- A shock absorber's upper eye hangs midway between two plates, 55 mm apart. A pair of these parts, one from each side, centres the eye and lets it turn.
- Datum: the middle of the eye.
- Eye: 12 mm wide, with a lined 12 mm bore. It needs 0.4 mm of end play and swings 16 degrees.
- The eye's flat sides end 10 mm from its centre, measured along the shock; there the shock's body widens to 22 mm.
- A shoulder screw of 8 mm passes through plates, parts and eye. Its M6 nut, at 7 N m, draws the plates together with about 5.8 kN.
- The shock's spring ring, 35 mm across, begins 14 mm from the eye's centre, measured along the shock.
- Worst shock force: 2.1 kN.
- Blown sand; no grease.
- Eight to a chassis, 800 a year.

The eye must turn on something hard and smooth while the screw stays clamped. Each part therefore has a spigot that enters the eye and meets its partner in the middle. The clamp force runs through the pair and never squeezes the eye.

It is turned from 6061 and hard anodised, for a running face without grease. The spigot is 11.94 mm across, 0.06 mm under the bore, and 6.2 mm long; two make the eye's 12 mm plus 0.4 mm of play. At 2.1 kN the pressure is 2,100 / (12 × 12) = 15 MPa.

The body is 16 mm across. That gives a 2 mm shoulder beside the eye and stays 2 mm clear of the shock's body, where the eye's flats end, and 6 mm clear of the spring ring. The bore is 8.1 mm.

A pair is 0.05 mm shorter than the gap, so it slips in and the nut closes the plates on it. Where the two spigots meet, their end faces, less the 0.3 mm chamfers, carry 5,800 / 41 = 140 MPa.

CAD program (FreeCAD, mm):

```python
"""Long spacer."""

import FreeCAD as App
import Part
from FreeCAD import Vector

BUSH_BORE = 12
SLEEVE_D, SLEEVE_BORE, SLEEVE_SHORT = BUSH_BORE - 0.06, 8.1, 0.05  # a pair slips in between the plates, which the nut draws in
END_PLAY = 0.4  # along each pivot
TOWER_GAP = 55
EYE_W = 12
SPACER_D = 16


def turned(corners):
    """A solid turned about Z from (radius, height) corners."""
    points = [Vector(r, 0, z) for r, z in corners]
    profile = Part.Face(Part.makePolygon(points + points[:1]))
    return profile.revolve(Vector(0, 0, 0), Vector(0, 0, 1), 360)


gap = TOWER_GAP

shoulder = (EYE_W + END_PLAY) / 2

bore_r, sleeve_r, spacer_r = SLEEVE_BORE / 2, SLEEVE_D / 2, SPACER_D / 2
length = (gap - SLEEVE_SHORT) / 2
lead = 0.3

# both ends have a lead-in, inside and out
result = turned([
    (bore_r + lead, 0),
    (sleeve_r - lead, 0),
    (sleeve_r, lead),
    (sleeve_r, shoulder),
    (spacer_r - lead, shoulder),
    (spacer_r, shoulder + lead),
    (spacer_r, length - lead),
    (spacer_r - lead, length),
    (bore_r + lead, length),
    (bore_r, length - lead),
    (bore_r, lead),
])
Part.show(result)
```
